Users lock and release a spectrophotometer's sample module by hand, turning a latch shaft through 90 degrees: locked, the handle hangs down, and open, it points to the rear. The 11.95 mm shaft stands 20 mm out of the instrument's flat side cover and has an M4 cross thread 13 mm from the cover, running front to back when locked. Turning it takes an estimated 3.5 N m with greased hooks, for which the hand may need at most 60 N, and 5.6 N m if they have run dry; the handle is wiped with 70% ethanol, and 1,000 are needed a year.

The hand force sets the length: 3,500/60 = 58 mm is the least radius. The hand takes this arm at about 70 mm, for 50 N, and the tip reaches 90 mm. The tip is cranked forward, so that fingers pulling to the rear do not slip off the end.

The arm is 8 mm wide and 19 mm deep. With dry hooks the hand pulls 80 N, and at the neck, 50 mm away, the stress is 80 x 50/(19 x 8²/6) = 20 N/mm². 6061-T6 yields at about 275, so aluminium is ample. The hub stands 2 mm off the cover and the arm 6 mm.

The 30 mm hub has a blind 12 mm bore that hides the shaft's end. An M4 cross screw bears in the hub on both sides of the shaft, so the torque does not rely on friction; its head is sunk in a 7.5 mm counterbore. The lever is milled from flat bar and tumbled to take off sharp edges.

The part in OpenSCAD (millimetres):

```openscad
// Lever, as locked: x runs to the rear, y up, and z outward from the hub's inner face, 2 mm off the cover.

$fn = 96;

SHAFT_BORE = 12;
CROSS_SEAT = 10;
LEVER_W = 23;
LEVER_HUB = 30;
LEVER_SCREW = 11;
eps = 0.01;

function unit(v) = v / norm(v);

// Points of the arc of radius r that rounds corner p between its neighbours a and b.
function corner_arc(a, p, b, r) =
    let (
        u = unit(a - p),
        v = unit(b - p),
        half = acos(u * v) / 2,
        centre = p + unit(u + v) * r / sin(half),
        start = p + u * r / tan(half) - centre,
        a0 = atan2(start[1], start[0]),
        sweep = -sign(cross(u, v)) * (180 - 2 * half),
        n = ceil(abs(sweep) * $fn / 360)
    )
    [for (i = [0 : n]) centre + r * [cos(a0 + sweep * i / n), sin(a0 + sweep * i / n)]];

function xy(c) = [c[0], c[1]];

// A face from corners [x, y] or [x, y, radius].
module outline(corners) {
    n = len(corners);
    polygon([
        for (i = [0 : n - 1])
            let (c = corners[i])
            each len(c) > 2
                ? corner_arc(xy(corners[(i + n - 1) % n]), xy(c), xy(corners[(i + 1) % n]), c[2])
                : [c]
    ]);
}

// A hole along -x from the side of the hub, open to the outside.
module drill(d, depth) {
    translate([LEVER_HUB / 2 - depth, 0, LEVER_SCREW])
        rotate([0, 90, 0])
            cylinder(d = d, h = depth + eps);
}

difference() {
    union() {
        translate([0, 0, 4])
            linear_extrude(LEVER_W - 4)
                outline([[-4, -71, 8], [-13, -86, 3.5], [-6, -92, 3.5], [4, -74, 10],
                         [4, -19, 6], [11, -9], [-11, -9], [-4, -19, 6]]);
        cylinder(d = LEVER_HUB, h = LEVER_W);
    }
    translate([0, 0, -eps])
        cylinder(d = SHAFT_BORE, h = 19 + eps);
    drill(4.1, LEVER_HUB / 2 + CROSS_SEAT + 1);  // cross screw
    drill(7.5, LEVER_HUB / 2 - CROSS_SEAT);
}
```
